- Covers a toothed belt drive on the outside of a conveyor, to keep fingers out; the belt should stay visible for inspection.
- Datum: the mounting plate's face, midway between two shafts 115 mm apart.
- Pulleys are 43 mm across their flanges. Pulleys and shaft ends reach 31 mm from the plate. One shaft shifts by 2 mm either way for tension.
- A support block, 96 mm long across the shaft line and 20 wide, stands midway. Its top is at 37 mm, with two M5 screws 80 mm apart.
- On one of the product's two conveyors, two M6 screw heads stand on the plate, 55 mm to one side of the shaft line. With their washers they are 4.9 mm high.
- Any slot left at the plate must be under 6 mm, with moving parts at least 10 mm behind it.
- 80 a year, no hard tooling.

A clear shell in small numbers means vacuum forming over a simple block, in 2 mm polycarbonate: tough, and the belt can be seen. Forming asks for draft and soft corners, so the walls lean 3°, the plan corners are 25 mm and the top edge 5.5 mm.

The rim is 185 x 112 mm. Lengthwise, the pulley flange reaches 57.5 + 21.5 + 2 = 81 mm from the middle and the rim 92.5 mm, so a fingertip in the slot is still 11 mm away. The width comes from the support block: the flat inside the top is just wider than its 96 mm.

The top rests on the block at 37 mm, 6 mm clear of the shaft ends. The walls stop 5.5 mm from the plate, which leaves 0.6 mm over the M6 screw heads that lie under the rim. The shell then seats on the block alone and doesn't rock, and the slot stays under 6 mm. Two 5.5 mm holes take the screws.

CAD program (CadQuery, mm):

```python
"""Belt guard. z = 0 is the underside of its top, on the support block, 37 mm out from the plate's face; x runs along the shaft line."""

import math
import cadquery as cq

CLEAR = {3: 3.4, 4: 4.5, 5: 5.5, 6: 6.6, 8: 9, 10: 11, 12: 13.5}
GUARD_SCREWS = 80
GUARD = (185, 112, 31.5)
GUARD_R = 25
GUARD_T = 2
HOOD_DRAFT = 3
HOOD_SLOPE = math.tan(math.radians(HOOD_DRAFT))


def guard_form(inset=0, below=0):
    """The belt guard's outer form, or the form so far inside it, carried on so far below its rim."""
    shrink = inset - below * HOOD_SLOPE
    outline = (
        cq.Sketch()
        .rect(GUARD[0] - 2 * shrink, GUARD[1] - 2 * shrink)
        .vertices()
        .fillet(GUARD_R - shrink)
    )
    return (
        cq.Workplane("XY", origin=(0, 0, -GUARD[2] - below))
        .placeSketch(outline)
        .extrude(GUARD[2] + below + GUARD_T - inset, taper=HOOD_DRAFT)
        .faces(">Z")
        .edges()
        .fillet(5.5 - inset)
    )


def make_belt_guard():
    screw_holes = (
        cq.Workplane("XY")
        .pushPoints([(0, GUARD_SCREWS / 2), (0, -GUARD_SCREWS / 2)])
        .circle(CLEAR[5] / 2)
        .extrude(GUARD_T)
    )
    return guard_form().cut(guard_form(GUARD_T, 1)).cut(screw_holes)


result = make_belt_guard()
```
